Switches on the outside of an air gripper have to sense where its piston is, through an aluminium wall, the nearest of them centred 13.7 mm from the cylinder axis. This part gives them their signal from any side. It rides in a piston groove with a 14 mm root and a width of 2.6 mm, inside a 20 mm bore that it must not rub. To reach the groove it has to pass over a 19 mm flange. It lives in greased, filtered air at up to 0.7 MPa and moves 10.5 mm each way, 120 times a minute. We need 20,000 a year.

A ring gives nearly the same signal all round, so its angle hardly matters to the switches. A rigid ring with a 14 mm bore can't pass a 19 mm flange. I therefore use nitrile rubber filled with ferrite and split the ring with a 1.2 mm gap, so that it opens over the flange and springs shut in the groove.

The outside is 19.2 mm. That brings the magnet close to the switches and still leaves 0.4 mm to the bore all round. A thickness of 2.3 mm leaves 0.3 mm of end play, so a slightly thick ring doesn't jam in the groove. The ring is pressed and cured in a shut mould, gap included, and then magnetised along its axis. It has flat faces and straight walls, so it comes out of a plain two-part tool.

The part in CadQuery (millimetres):

```python
"""Magnet. A split ring of ferrite-filled nitrile rubber, magnetised along its axis."""

import cadquery as cq

MAGNET_T, MAGNET_ID, MAGNET_OD, MAGNET_SPLIT = 2.3, 14, 19.2, 1.2

magnet = (
    cq.Workplane("XY")
    .circle(MAGNET_OD / 2)
    .circle(MAGNET_ID / 2)
    .extrude(MAGNET_T)
    .cut(cq.Workplane("XY").box(MAGNET_OD, MAGNET_SPLIT, MAGNET_T, centered=(False, True, False)))
)

result = magnet
```
